- Two of these centre a swinging yoke, one in its upper lug and one in its lower lug. The yoke carries a 600 kg pane and swings 30° each way.
- Each lug is 15 mm thick with a 30 mm bore. The pins are put in from outside and must be removable.
- Behind the upper lug, directly against it: a drive's output with a 30 mm socket, 28 mm deep. It turns with the yoke.
- Behind the lower lug, after a 1 mm gap: a fixed, self-lubricating bronze bush, 30 bore and 30 long, in which the pin turns.
- Screw heads round the upper lug begin 44 mm from the axis; the lower lug's nose is rounded to 40 mm.
- Load: about 15 kN across each pin.
- 300 a year; one part for both places is wanted.

One length has to suit both places. The upper socket is the tighter: lug and socket give 43 mm. The shank is 42 mm, stops 1 mm short there and reaches 26 mm into the lower bush.

In the bush, 15,000 / (30 × 26) = 19 MPa. With the force 14 mm from the lug, bending is 15,000 × 14 / 2,630 mm³ = 80 MPa, so wear decides rather than strength. The pin is turned from 42CrMo4, induction hardened, ground and chromed.

A flange, 72 mm wide and 10 thick, holds it to the lug with four M6 screws on a 56 mm circle. It therefore turns with the yoke and can't work out. The flange stays 8 mm clear of the screw heads above and inside the lower lug's nose.

With a plain flange nothing would draw the pin out: the flange lies flat on the lug and the upper socket is blind. So two M6 threads pass through the flange on the 56 mm circle, midway between the screw holes, where the lug behind is solid. Two of the flange's own screws, turned into them, press it off the lug.

The grinding wheel can't reach into a sharp corner between shank and flange; what it left there would hold the flange off the lug. So the shank has a relief groove against the flange, 2 mm wide and 0.3 mm deep. It lies at the lug's outer face, away from the bush and from the greatest bending.

The part in build123d (millimetres):

```python
"""Swing pin."""

import math
from functools import cache
from build123d import *

PITCH = {3: 0.5, 4: 0.7, 5: 0.8, 6: 1, 8: 1.25, 10: 1.5, 12: 1.75, 16: 2, 24: 3}  # ISO 261 coarse
CLEAR = {3: 3.2, 4: 4.5, 5: 5.5, 6: 6.6, 8: 9, 10: 11, 12: 13.5, 16: 17.5}  # ISO 273 medium, but fine for M3
PIN_PLAY = 0.08
SWING_PIN = (30, 42, 72, 56, 4)
PIN_FLANGE_T = 10
PIN_RELIEF = (2, 0.3)  # width and depth of the groove that the grinding wheel runs out into


def polar(centre, radius, angle):
    return centre[0] + radius * math.cos(math.radians(angle)), centre[1] + radius * math.sin(math.radians(angle))


def bolt_circle(diameter, count, start=0, centre=(0, 0)):
    return [polar(centre, diameter / 2, start + 360 * k / count) for k in range(count)]


def rounded(points, plane=Plane.XY):
    """A face through corners (x, y) or (x, y, radius)."""
    turns = []
    for before, corner, after in zip(points[-1:] + points[:-1], points, points[1:] + points[:1]):
        here, radius = Vector(*corner[:2]), corner[2] if len(corner) > 2 else 0
        u, v = (Vector(*before[:2]) - here).normalized(), (Vector(*after[:2]) - here).normalized()
        half = math.acos(max(u.dot(v), -1)) / 2
        leg = radius / math.tan(half)
        turns.append((here + u * leg, here + (u + v).normalized() * (radius / math.sin(half) - radius), here + v * leg) if radius else (here,))
    with BuildSketch() as sketch:
        with BuildLine():
            for turn, following in zip(turns, turns[1:] + turns[:1]):
                if len(turn) == 3:
                    ThreePointArc(*turn)
                if (following[0] - turn[-1]).length > 1e-6:
                    Line(turn[-1], following[0])
        make_face()
    face = sketch.face()
    return plane * (face if face.normal_at().Z > 0 else -face)


def half_section(points):
    """The half section (radius, z) of a turned piece, for revolving about z."""
    return rounded(points, Plane.XZ)


@cache
def tapped(size, depth):
    """A blind tapped hole below z = 0, with its core hole and the drill's point."""
    core, floor = round(size - PITCH[size], 1) / 2, -depth - 3 * PITCH[size]
    with BuildPart() as hole:
        revolve(half_section([(0, 0), (size / 2, 0), (size / 2, -depth), (core, -depth), (core, floor), (0, floor - 0.6 * core)]), Axis.Z)
    return hole.part


def drill(points, diameter):
    """Through holes along z in the piece being built."""
    with Locations(*[tuple(p) for p in points]):
        Hole(diameter / 2)


def flanged_pin(shank, length, flange, circle, screws, nipple=False):
    r, (wide, deep) = (shank - PIN_PLAY) / 2, PIN_RELIEF
    with BuildPart() as part:
        revolve(half_section([(0, -length), (r - 1, -length), (r, 1 - length), (r, -wide), (r - deep, -wide), (r - deep, 0), (flange / 2, 0), (flange / 2, PIN_FLANGE_T - 1), (flange / 2 - 1, PIN_FLANGE_T), (0, PIN_FLANGE_T)]), Axis.Z)
        drill(bolt_circle(circle, screws), CLEAR[6])
        drill(bolt_circle(circle, 2, 180 / screws), 6)  # M6 threads, by which two of the screws press the flange off its lug
        if nipple:  # the grease runs through the pin and comes back along its bush
            drill([(0, 0)], 6 - PITCH[6])
            with Locations((0, 0, PIN_FLANGE_T)):
                add(tapped(6, 8), mode=Mode.SUBTRACT)
    return part.part


@cache
def make_swing_pin():
    return flanged_pin(*SWING_PIN)


result = make_swing_pin()
```
